A hoop is needed for the front wheel of a 20-inch race bike. No brake touches it.

- Tyre: 37-451, so the bead seat is 451 mm in diameter. Pressure is up to 4.5 bar. Parents change tyres by hand.
- A tube with a 6 mm valve stem, and a rim tape.
- 32 spokes come from a hub with flanges 25 to 28 mm each side of the middle plane. They leave the inner faces of the two flanges by turns, on a 44 mm circle and with their centre lines about 24 mm from the middle plane, and run radially to the rim. Their nipples have a 4 mm body and a 6 mm head, are put in from the tyre side, and seat at 217.6 mm radius in the middle plane.
- Spoke pull is up to 1,000 N each.
- Light and stiff, for jumps.
- 3,000 a year.

A closed box section gives the most stiffness for its weight, and an extrusion gives it at low cost. The 6061 bar is rolled to a hoop, butt welded, aged, drilled and anodised.

The section is 22.6 mm wide and 16.5 mm deep. Its inner wall is 2.2 mm thick, because the nipples pull on it. The flanges stand 6 mm above the bead seat and end in small hooks. At 4.5 bar a 37 mm tyre pulls with about 8.3 N per mm of rim. If that all acted sideways at the hook, the 2.2 mm flange would see about 56 MPa.

Between the bead seats lies a well 3.5 mm deep. One side of the bead drops into it and gives the slack to lift the other side over the flange. Each spoke has a 7 mm hole through the well for the nipple's head and a 4.2 mm hole through the inner wall, both aimed at its own flange. The valve hole is 6.5 mm.

CAD program (FreeCAD, mm):

```python
"""Front rim."""

import FreeCAD as App
import Part
from FreeCAD import Vector
from math import cos, radians, sin


def polar(r, angle):
    return r * cos(radians(angle)), r * sin(radians(angle))


def turned(*outlines):
    """A piece turned about z from outlines (r, z). An outline inside the first leaves a hollow."""
    pieces = []
    for outline in outlines:
        points = [Vector(r, 0, z) for r, z in outline]
        face = Part.Face(Part.makePolygon(points + points[:1]))
        pieces.append(face.revolve(Vector(0, 0, 0), Vector(0, 0, 1), 360))
    body, *hollows = pieces
    return body.cut(hollows) if hollows else body


SPOKES = 32
ELBOW = 1.1
FLANGE_IN = 25
BEAD_R, RIM_R, RIM_IN, RIM_HALF, NIPPLE_R = 225.5, 231.5, 215, 11.3, 217.6
RIM_INSIDE, RIM_HOOK, WELL_R, WELL_TOP, WELL_FLOOR = 9.1, 8.3, 222, 6, 3.8  # a bead drops into the well to pass the flange
FRONT_HUB = dict(circle=22)
RIM_HALF_SECTION = [(3.5, RIM_IN), (7.2, 216.7), (9.8, 219.2), (RIM_HALF, 222), (RIM_HALF, RIM_R), (RIM_HOOK, RIM_R), (RIM_HOOK, 230.3), (RIM_INSIDE, 229.6),
                    (RIM_INSIDE, BEAD_R), (WELL_TOP, BEAD_R), (WELL_FLOOR, WELL_R)]
RIM_HALF_CHAMBER = [(3.6, 217.2), (6.5, 218), (8.4, 220), (RIM_INSIDE, 222), (RIM_INSIDE, BEAD_R - 1.2), (WELL_TOP + 0.7, BEAD_R - 1.2), (WELL_FLOOR + 0.7, WELL_R - 1.2)]
RIM_SECTION, RIM_CHAMBER = ([*half, *[(-z, r) for z, r in half[::-1]]] for half in (RIM_HALF_SECTION, RIM_HALF_CHAMBER))
VALVE_D = 6


def lacing(hub):
    """Each spoke: its nipple's place and its direction out from the flange."""
    for k in range(SPOKES):
        side, angle = (-1) ** k, (k + 0.5) * 360 / SPOKES
        elbow = Vector(*polar(hub["circle"], angle), side * (FLANGE_IN - ELBOW))
        seat = Vector(*polar(NIPPLE_R, angle), 0)
        yield seat, (seat - elbow).normalize()


def drill(body, start, along):
    """The drill body placed at the start of its hole."""
    placed = body.copy()
    placed.Placement = App.Placement(start, App.Rotation(Vector(0, 0, 1), along))
    return placed


hub = FRONT_HUB

# stepped nipple hole: 7 mm down to the seat, 4.2 mm through the inner wall
nipple_r, spoke_r = 7 / 2, 4.2 / 2
nipple_drill = turned([(0, 0), (nipple_r, 0), (nipple_r, 15), (spoke_r, 15 + 0.6 * (nipple_r - spoke_r)),
                       (spoke_r, 20), (0, 20 + 0.6 * spoke_r)])

valve_r = (VALVE_D + 0.5) / 2
valve_drill = turned([(0, 0), (valve_r, 0), (valve_r, 19), (0, 19 + 0.6 * valve_r)])

holes = [drill(nipple_drill, seat + out * 15, out * -1) for seat, out in lacing(hub)]
holes.append(drill(valve_drill, Vector(RIM_R, 0, 0), Vector(-1, 0, 0)))

rim = turned([(r, z) for z, r in RIM_SECTION], [(r, z) for z, r in RIM_CHAMBER])
result = rim.cut(Part.makeCompound(holes)).removeSplitter()
Part.show(result)
```
